We need the outer sleeve of a drill chuck, turned by hand and then tightened by a key. It drives, and holds together, a split ring inside it. Datum is the body's nose face, measured rearward.

The body offers ground journals: 43 mm up to 27.8 mm, and 51 mm at 41 to 45 and 65 to 69.3 mm. The ring is 50.09 mm across, from 28 to 41 mm, with a front chamfer of about 1.6 mm; it must be driven with 40 N m. The sleeve goes on from the nose. Jaw tails swing out to 26.6 mm radius near 63 mm.

The key's axis crosses the chuck's at 16 mm. Its 12-tooth bevel pinion is cut for 36 teeth on a 56.4 mm large pitch circle. A guard leaves 65 mm of diameter. Chips must stay out.

The shop's mill has no rotary axis and no form cutters. Yearly need: 3,000.

Tooth load and hoop tension both call for a hard, strong ring: 42CrMo4, turned from tube and hardened through. Three bores are ground in one holding: 43.06 and 51.06 mm to run on the journals with 0.06 mm of play, and 50 mm to grip the split ring, with a shoulder at 28 mm.

The tails need 26.6 mm of radius, so the bore opens to 53.5 mm across there. Adding 1.6 mm of wall and 0.75 mm of flute depth brings the outside to 58.2 mm.

The 36 tooth gaps widen outward from about 2.2 to 2.8 mm. Their flanks are straight and their roots have a 0.75 mm radius, so a ball-nosed cutter can mill them one by one. They stop about 3 mm short of the front bore's inner end, and that unbroken ring keeps chips out. The 18 flutes are plain 3 mm slots, open at both ends.

The model, in CadQuery:

```python
"""Sleeve."""

from math import atan, cos, degrees, pi, radians, sin, sqrt, tan
import cadquery as cq

CHAMFER, LEAD_IN, FILLET, EDGE = 0.5, 1.2, 0.6, 0.4
NUT_D = 50
NUT_FRONT = 28
NUT_REAR = 41
NOSE_D = 43
FLANGE_D = 51
KEY_Z = 16
SLEEVE_D, BAND_D, SLEEVE_REAR, SLEEVE_CHAMFER = 58.2, 56.4, 68.5, 0.8
FLUTES, FLUTE_W, FLUTE_DEPTH, FLUTE_FRONT, FLUTE_REAR = 18, 3, 0.75, 29.4, 67
TEETH, KEY_TEETH, PRESSURE_ANGLE = 36, 12, 20  # full-depth bevel teeth for a K3 key; a pinion of 11 runs in them too
ROOT_R, KEY_BACKLASH = 0.75, 0.3
PITCH_CONE = degrees(atan(KEY_TEETH / TEETH))  # its apex lies on the keyholes' axes
FACE_CONE = PITCH_CONE - degrees(atan(2 / TEETH * cos(radians(PITCH_CONE))))
SLEEVE_PLAY, SEAT_R = 0.06, 1.2  # on the ground nose, land and flange; corner of the nut's seat
NOSE_BORE, FLANGE_BORE = NOSE_D + SLEEVE_PLAY, FLANGE_D + SLEEVE_PLAY
TAIL_ROOM_D, TAIL_ROOM_FRONT, TAIL_ROOM_REAR, RAMP = 53.5, 57, 63.5, 2


def cone_z(r, angle):
    """Height of a cone of the sleeve's bevel teeth."""
    return KEY_Z + r * tan(radians(angle))


TOOTH_TIP = cone_z(BAND_D / 2 - EDGE, FACE_CONE)
SLEEVE_OUTSIDE = [(NOSE_BORE / 2, cone_z(NOSE_BORE / 2, FACE_CONE)), (BAND_D / 2 - EDGE, TOOTH_TIP), (BAND_D / 2, TOOTH_TIP + CHAMFER), (BAND_D / 2, FLUTE_FRONT),
                  (SLEEVE_D / 2 - EDGE, FLUTE_FRONT), (SLEEVE_D / 2, FLUTE_FRONT + EDGE), (SLEEVE_D / 2, FLUTE_REAR - EDGE), (SLEEVE_D / 2 - EDGE, FLUTE_REAR),
                  (BAND_D / 2, FLUTE_REAR), (BAND_D / 2, SLEEVE_REAR - SLEEVE_CHAMFER), (BAND_D / 2 - SLEEVE_CHAMFER, SLEEVE_REAR)]
SLEEVE_MOUTH = [(FLANGE_BORE / 2 + FILLET, SLEEVE_REAR), (FLANGE_BORE / 2, SLEEVE_REAR - LEAD_IN)]
TAIL_ROOM = [(FLANGE_BORE / 2, TAIL_ROOM_REAR + RAMP), (TAIL_ROOM_D / 2, TAIL_ROOM_REAR), (TAIL_ROOM_D / 2, TAIL_ROOM_FRONT), (FLANGE_BORE / 2, TAIL_ROOM_FRONT - RAMP)]
NUT_SEAT = [(FLANGE_BORE / 2, NUT_REAR), (NUT_D / 2, NUT_REAR - LEAD_IN)]
SEAT_FLOOR = [(NOSE_BORE / 2 + EDGE, NUT_FRONT), (NOSE_BORE / 2, NUT_FRONT - EDGE)]
GAP_TOP = 2  # over the pitch cone, clear of the teeth's tips


def gap_plane(r):
    """Square to the pitch cone at this radius; y points out of the gap."""
    return cq.Plane(origin=(r, 0, cone_z(r, PITCH_CONE)), xDir=(0, -1, 0), normal=(cos(radians(PITCH_CONE)), 0, sin(radians(PITCH_CONE))))


def root_centre(r):
    """Height of the root's centre over the pitch cone, where the gap is half the pitch at this radius wide, and the backlash more."""
    width = pi * r / TEETH + KEY_BACKLASH
    return (ROOT_R - width / 2 * cos(radians(PRESSURE_ANGLE))) / sin(radians(PRESSURE_ANGLE))


def gap_outline(r):
    """The gap between two teeth at this radius."""
    flank = radians(PRESSURE_ANGLE)
    x, y = ROOT_R * cos(flank), root_centre(r) - ROOT_R * sin(flank)
    top = x + (GAP_TOP - y) * tan(flank)
    return (
        cq.Workplane(gap_plane(r))
        .moveTo(-x, y)
        .threePointArc((0, root_centre(r) - ROOT_R), (x, y))
        .lineTo(top, GAP_TOP)
        .lineTo(-top, GAP_TOP)
        .close()
        .val()
    )


# it widens and deepens outward as the key's teeth do; straight flanks
gap = cq.Solid.makeLoft([gap_outline(NOSE_D / 2 - 1), gap_outline(SLEEVE_D / 2 + 1)], True)
gaps = cq.Compound.makeCompound([gap.rotate(cq.Vector(0, 0, 0), cq.Vector(0, 0, 1), i * 360 / TEETH) for i in range(TEETH)])

# flutes
flutes = (
    cq.Workplane("XY", origin=(0, 0, FLUTE_FRONT))
    .polarArray(SLEEVE_D / 2, 0, 360, FLUTES)
    .rect(2 * FLUTE_DEPTH, FLUTE_W)
    .extrude(FLUTE_REAR - FLUTE_FRONT)
)

sleeve = (
    cq.Workplane("XZ")
    .moveTo(NUT_D / 2, NUT_FRONT + SEAT_R)
    .threePointArc(
        (NUT_D / 2 - SEAT_R * (1 - sqrt(0.5)), NUT_FRONT + SEAT_R * (1 - sqrt(0.5))),
        (NUT_D / 2 - SEAT_R, NUT_FRONT),
    )
    .polyline(SEAT_FLOOR + SLEEVE_OUTSIDE + SLEEVE_MOUTH + TAIL_ROOM + NUT_SEAT, includeCurrent=True)
    .close()
    .revolve(360, (0, 0, 0), (0, 1, 0))
    .cut(flutes)
    .cut(cq.Workplane(obj=gaps))
)

result = sleeve
```
